Design the ring that holds the head of an adjusting screw in the end of a steering gearbox's output shaft.

The datum is the shaft's end face. The shaft has an M20 × 1.5 thread there, down to a shoulder at 8.95 mm; the lowest 2.5 mm are a thread relief. Below the shoulder lies the screw's head, 15 mm across, with 0.05 mm of float. Its 10 mm shank comes up through the ring and has a 0.5 mm fillet at the head.

The shaft swings 43.5° each way round the still screw, and the head bears on the ring with up to 8 kN. The ring runs in oil. It must not stand above the shaft's end or work loose. 3,000 a year.

The underside is a plain thrust bearing. The head covers it from 15 mm down to the bore's chamfer at 11.2 mm, about 78 mm², so 8 kN gives 103 MPa with a slow rubbing motion. C45 is turned from bar, and this face is induction hardened and ground.

The ring is threaded M20 × 1.5 and 8.95 mm long. It screws down hard on the shoulder and ends flush with the shaft, so the shoulder sets the head's float and the fitter has nothing to adjust. Thread lock holds it.

The bore is 10.2 mm, free of the shank, and its lower edge has a 0.5 mm chamfer to clear the fillet under the head. Two blind holes, 2.5 mm wide and 4 mm deep, take a pin spanner. They stop short of the bearing face and leave it whole.

The part in FreeCAD (millimetres):

```python
"""Retainer. The shaft's end face is at z = 274, and the ring lies below it."""

import FreeCAD as App
import Part
from FreeCAD import Vector

SHAFT_Z = (1, 274)
LASH_HEAD_H = 4
LASH_Z = (261, 308)
RETAINER_D, RETAINER_Z, RETAINER_BORE, KEY_HOLE, KEY_R, KEY_DEPTH = 20, LASH_Z[0] + LASH_HEAD_H + 0.05, 10.2, 2.5, 7.2, 4  # M20 x 1.5
HEAD_FILLET = 0.5


def threaded_ring(d, bore, z0, z1):
    body = Part.makeCylinder(d / 2, z1 - z0, Vector(0, 0, z0))
    rims = [e for e in body.Edges if isinstance(e.Curve, Part.Circle)]
    body = body.makeChamfer(1, rims)
    return body.cut(Part.makeCylinder(bore / 2, z1 - z0 + 2, Vector(0, 0, z0 - 1)))


retainer = threaded_ring(RETAINER_D, RETAINER_BORE, RETAINER_Z, SHAFT_Z[1])
bore_chamfer = Part.makeCone(
    RETAINER_BORE / 2 + HEAD_FILLET, RETAINER_BORE / 2, HEAD_FILLET, Vector(0, 0, RETAINER_Z)
)
retainer = retainer.cut(bore_chamfer)
for x in (KEY_R, -KEY_R):
    key_hole = Part.makeCylinder(KEY_HOLE / 2, KEY_DEPTH + 1, Vector(x, 0, SHAFT_Z[1] - KEY_DEPTH))
    retainer = retainer.cut(key_hole)

result = retainer
Part.show(result)
```
